Design one of the two folding blades of a drone rotor that turns anticlockwise seen from above. Datum: the blade's pivot axis at mid-thickness of its root. The pivot stands 38 mm from the rotor's axis.

The root turns on a 16 mm bush, 16.2 mm long, clamped between two plates. A 1 mm washer, 27 mm across, lies above and below the root. The blade swings out by itself and must fold at least 90 degrees each way.

The tip has to stay within 490 mm of the rotor's axis, because the next rotor is close. Each blade lifts 59 N at 3,000 rpm in a hover and 110 N at 4,200 rpm flat out. It works wet, in pesticide and sun, and gets knocked in handling. We need 2,400 a year.

At 2,400 a year I mould the blade in 30% glass-filled nylon. It reaches 430 mm from the pivot, a 468 mm rotor radius. The chord is widest, 71 mm, between 110 and 135 mm out, and the pitch falls from 19 to 6 degrees at the tip.

The root is the hard part. Blade mass is about 0.114 kg, centred 0.19 m from the rotor's axis, so the pull is 0.114 × 0.19 × 440² = 4.2 kN. The eye is 28 mm across and 14 thick with a 16.2 mm hole. Its net section of about 162 mm² carries 26 MPa on average, with a higher peak at the hole that needs a spin test.

The shank leaves the eye flush, 13.5 mm thick at 20 mm out, and thins to 5.6 mm at 110. Solid, it would mould with voids. Four drafted grooves core it from below and leave five ribs along the load.

The part in build123d (millimetres):

```python
"""Blade CCW."""

import math
from collections import namedtuple
from build123d import *

UP, DOWN = Vector(0, 0, 1), Vector(0, 0, -1)
X, Y = Vector(1, 0, 0), Vector(0, 1, 0)
STANDING = (Align.CENTER, Align.CENTER, Align.MIN)
Bore = namedtuple("Bore", "at along d depth tapped pitch reamed pointed", defaults=(0, None, False, False))
ROOT_D = 28
ROOT_T = 14
BLADE_LAND, BLADE_DRAFT = 0.8, 2
PIVOT_D, ROOT_PLAY = 16, 0.2
AEROFOIL = [(0, 0), (0.06, 0.48), (0.16, 0.85), (0.32, 1), (0.55, 0.85), (0.8, 0.44), (1, 0)]
SHANK = [(0, 0), (0.04, 0.45), (0.2, 0.92), (0.5, 1), (0.8, 0.92), (0.96, 0.45), (1, 0)]  # the fuller section that leaves the eye
AEROFOIL_BACK, SHANK_BACK = 0.65, 0.5  # share of the thickness above the camber line
ROOT_FACE = 41  # within this square the shank is cut flush with the faces of the eye
BLADE = [(2, 13.5, -13.5, 0, 20, 0, 1), (20, 18, -18, 2, 13.5, -0.3, 0.9), (45, 21, -24, 13, 11, 0, 0.4), (75, 25, -35, 19, 7.5, 1, 0),
         (110, 28, -43, 18, 5.6, 1.1, 0), (135, 28, -43, 16, 5.3, 1.1, 0), (165, 27, -40, 14, 5, 1.1, 0), (225, 24, -34, 11, 4.4, 0.9, 0),
         (300, 20, -27, 8.5, 3.7, 0.7, 0), (365, 16, -20, 7, 3, 0.5, 0), (405, 13, -16, 6.5, 2.4, 0.4, 0), (430, 8, -13, 6, 1.8, 0.3, 0)]
CORING = [[(6.8, 9.8, 3.3, 2), (20, 10.8, 3.2, 2.2), (45, 13.5, 5.2, 3), (70, 13, 6, 3.2), (100, 13, 2.5, 3)],
          [(11.5, 3.3, 3.3, 2), (20, 3.7, 3.2, 2.2), (45, 5.2, 4.3, 3), (70, 5, 4, 3.2), (100, 5, 0, 3)],
          [(11.5, -3.3, 3.3, 2), (20, -3.7, 3, 2.2), (45, -3.2, 2.4, 3), (70, -3, 1.4, 3.2), (100, -3, -3, 3)],
          [(6.8, -9.8, 3.3, 2), (20, -10.8, 2.4, 2.2), (45, -11.3, -0.2, 3), (70, -10.5, -2.8, 3.2), (100, -10.5, -7, 3)]]
CORING_NOSE_R = 0.9


def tan(degrees):
    return math.tan(math.radians(degrees))


def plate(plane, length, width, radius=0):
    with BuildSketch(plane) as sketch:
        RectangleRounded(length, width, radius) if radius else Rectangle(length, width)
    return sketch.sketch


def level(x, y, z):
    return Plane((x, y, z), x_dir=X, z_dir=UP)


def rod(at, along, d, length, draft=0, mode=Mode.ADD):
    """A round boss or pocket, which narrows along its way by the draft angle."""
    with Locations(Plane(at, z_dir=along)):
        if draft:
            Cone(d / 2, d / 2 - length * tan(draft), length, align=STANDING, mode=mode)
        else:
            Cylinder(d / 2, length, align=STANDING, mode=mode)


def block(at, length, width, height, radius=0, draft=0, mode=Mode.ADD):
    """A block or pocket that stands on a point, or hangs from it, and narrows by the draft angle."""
    if not draft:
        return extrude(plate(level(*at), length, width, radius), height, mode=mode)
    lean = abs(height) * tan(draft)
    return loft([plate(level(*at), length, width, radius), plate(level(*at).offset(height), length - 2 * lean, width - 2 * lean,
            radius - lean)], ruled=True, mode=mode)


def drill(bores):
    for bore in bores:
        rod(bore.at, bore.along, bore.d, bore.depth, mode=Mode.SUBTRACT)
        if bore.pointed:
            rod(Vector(bore.at) + bore.along * bore.depth, bore.along, bore.d, bore.d / 4, 59, Mode.SUBTRACT)


def blade_section(row, hand):
    """A cambered aerofoil, which fills out toward the shank, with a land at each edge, sheared to its pitch."""
    x, leading, trailing, pitch, thickness, camber, blend = row
    profile = [[a + blend * (b - a) for a, b in zip(*points)] for points in zip(AEROFOIL, SHANK)]
    above = AEROFOIL_BACK + blend * (SHANK_BACK - AEROFOIL_BACK)

    def skin(share):
        places = [(leading + (trailing - leading) * along, 4 * camber * along * (1 - along), full) for along, full in profile]
        return [(hand * y, y * tan(pitch) + arch + math.copysign(BLADE_LAND / 2, share) + share * full * (thickness - BLADE_LAND)) for y, arch, full in places]

    back, face = skin(above), skin(above - 1)
    with BuildSketch(Plane.YZ.offset(x)) as section:
        with BuildLine():
            Spline(*back)
            Line(back[-1], face[-1])
            Spline(*reversed(face))
            Line(face[0], back[0])
        make_face()
    return section.sketch


def coring_section(row, hand):
    """A drafted groove with a round floor, open downward."""
    x, y, z, width = row
    with BuildSketch(Plane((x, hand * y, z), x_dir=Y, z_dir=X + DOWN * tan(BLADE_DRAFT))) as section:
        with BuildLine():
            floor = CenterArc((0, -width / 2), width / 2, BLADE_DRAFT, 180 - 2 * BLADE_DRAFT)
            Polyline(floor @ 1, floor @ 1 + (floor % 1) * ROOT_T, floor @ 0 - (floor % 0) * ROOT_T, floor @ 0)
        make_face()
    return section.sketch


def coring(rows, hand):
    with BuildPart() as core:
        loft([coring_section(row, hand) for row in rows])
        fillet(core.faces().sort_by(Axis.X)[0].edges().sort_by(Axis.Z)[1:], CORING_NOSE_R)
    return core.part


hand = 1

with BuildPart() as wing:
    loft([blade_section(row, hand) for row in BLADE])
    for direction in (UP, DOWN):
        block(direction * ROOT_T / 2, ROOT_FACE, ROOT_FACE, direction.Z * ROOT_T, mode=Mode.SUBTRACT)
        rod((0, 0, 0), direction, ROOT_D, ROOT_T / 2, BLADE_DRAFT)
    for rows in CORING:
        add(coring(rows, hand), mode=Mode.SUBTRACT)
    drill([Bore((0, 0, ROOT_T / 2), DOWN, PIVOT_D + ROOT_PLAY, ROOT_T)])

result = wing.part
```
